A robot's hull has a camera behind its 3 mm end wall, and this piece must protect the lens and hold two lamps and a window in front of it, against hosing and knocks; 120 are needed a year. From the lens axis, the 16 mm camera nose stands 3 mm out of the wall, the camera's M3 threads lie 14 mm to each side behind the wall, and the lamps' leads come through holes 27 mm to each side. The lamps are 8 x 20 x 3 mm with round ends, the glass is 71.6 x 25.6 x 2 mm with 4 mm corners, and other fittings leave 114 mm of width on the wall, 55 mm to one side of the axis and 59 mm to the other.

Everything must lie in one low block, so I mill it from 6061, 80 x 46 mm and only 6 mm thick. The glass sits flush in a pocket 2 mm deep, with 0.2 mm all round for the bond. That puts its underside 4 mm above the wall, 1 mm clear of the lens. Under the glass, two pockets 3.2 mm deep take the lamps and leave a 0.8 mm floor on the wall, with a 3.4 mm hole for each lead. In pockets 3 mm deep the lamps would reach right up to the glass, so glue under a lamp, or a lamp slightly too thick, would lift the glass off its seat.

The two M3 screws are countersunk in the window's floor, so the glass covers them. They pass through the wall into the camera, and so hold bezel and camera together. The back is bedded on the wall in liquid gasket, which keeps a hose's water out of the holes behind it. The lens hole is 17 mm. The outer edge has a 1 mm chamfer. Below the window the plate runs on as a chin with a slot 68 x 7 mm, 4 mm deep. All pockets open to the front, so one clamping cuts them and a second cleans the back.

CAD program (build123d, mm):

```python
"""Camera bezel."""

import math
from build123d import *

CLEAR = {3: 3.4, 4: 4.5, 5: 5.5, 6: 6.6, 8: 9, 10: 11}
BEZEL = (80, 34, 6)
BEZEL_CHIN, BEZEL_SLOT = 12, (68, 7, 4)
LAMP = (8, 20, 3)
LAMP_GLUE = 0.2  # room under a lamp, so that it doesn't lift the glass
DRIVE_LAMPS = 27
UP = (0, 0, 1)
DOWN = (0, 0, -1)
BOTH = (-1, 1)


def closed(runs):
    """A face from arcs (start, middle, end) and points (point,), joined in turn by lines."""
    edges = []
    for run, after in zip(runs, runs[1:] + runs[:1]):
        if len(run) == 3:
            edges.append(Edge.make_three_point_arc(*run))
        if (after[0] - run[-1]).length > 1e-6:
            edges.append(Edge.make_line(run[-1], after[0]))
    face = Face(Wire(edges))
    return face if face.normal_at().Z > 0 else -face


def outline(*points, bevel=False):
    """A polygon; a third number rounds that corner, or chamfers it."""
    at, runs = [Vector(*p[:2]) for p in points], []
    for k, p in enumerate(points):
        a, b = (at[k - 1] - at[k]).normalized(), (at[(k + 1) % len(at)] - at[k]).normalized()
        half, r = math.acos(max(-1, min(1, a.dot(b)))) / 2, p[2] if len(p) > 2 else 0
        if not r:
            runs.append((at[k],))
        elif bevel:
            runs += [(at[k] + a * r,), (at[k] + b * r,)]
        else:
            runs.append((at[k] + a * r / math.tan(half), at[k] + (a + b).normalized() * (r / math.sin(half) - r), at[k] + b * r / math.tan(half)))
    return closed(runs)


def slab(x0, x1, y0, y1, r=0, bevel=False):
    return outline((x0, y0, r), (x1, y0, r), (x1, y1, r), (x0, y1, r), bevel=bevel)


def centred(w, h, r=0, at=(0, 0), bevel=False):
    return slab(at[0] - w / 2, at[0] + w / 2, at[1] - h / 2, at[1] + h / 2, r, bevel)


def pad(faces, z0, z1, on=Plane.XY, mode=Mode.ADD):
    with BuildSketch(on.offset(min(z0, z1))) as sketch:
        add(faces)
    extrude(sketch.sketch, amount=abs(z1 - z0), dir=on.z_dir, mode=mode)


def pocket(faces, z0, z1, on=Plane.XY):
    pad(faces, z0, z1, on, Mode.SUBTRACT)


def rim_edges(part, at, axis=Axis.Z):
    """The outer edges of the flat faces that lie at this height."""
    return [e for f in part.faces().filter_by(GeomType.PLANE).filter_by(axis) if abs(f.center().dot(axis.direction) - at) < 1e-4 for e in f.outer_wire().edges()]


def mouths(points, way):
    return Locations(*[Plane(p, z_dir=-Vector(way)).location for p in points])


def drill(points, d, depth, way=DOWN):
    with mouths(points, way):
        Cylinder(d / 2, depth, align=(Align.CENTER, Align.CENTER, Align.MAX), mode=Mode.SUBTRACT)


def countersink(points, m, depth, way=DOWN, sink=0):
    drill(points, CLEAR[m], depth, way)
    with mouths(points, way):
        Cone(CLEAR[m] / 2, 1.12 * m + sink, 1.12 * m + sink - CLEAR[m] / 2, align=(Align.CENTER, Align.CENTER, Align.MAX), mode=Mode.SUBTRACT)


with BuildPart() as bezel:
    pad(centred(BEZEL[0], BEZEL[1] + BEZEL_CHIN, 5, (0, -BEZEL_CHIN / 2)), 0, BEZEL[2])
    chamfer(rim_edges(bezel, BEZEL[2]), 1)
    pocket(centred(*BEZEL_SLOT[:2], 3.2, (0, 1 - (BEZEL[1] + BEZEL_CHIN) / 2)), BEZEL[2] - BEZEL_SLOT[2], BEZEL[2])
    pocket(centred(BEZEL[0] - 8, BEZEL[1] - 8, 4), BEZEL[2] - 2, BEZEL[2])
    drill([(0, 0, BEZEL[2])], 17, BEZEL[2])
    pocket([centred(LAMP[0] + 0.4, LAMP[1] + 0.4, 3.7, (side * DRIVE_LAMPS, 0)) for side in BOTH], BEZEL[2] - 2 - LAMP[2] - LAMP_GLUE, BEZEL[2])
    drill([(side * DRIVE_LAMPS, 0, 0) for side in BOTH], CLEAR[3], BEZEL[2] - 2 - LAMP[2] - LAMP_GLUE, UP)
    countersink([(side * 14, 0, BEZEL[2] - 2) for side in BOTH], 3, BEZEL[2])

result = bezel.part
```
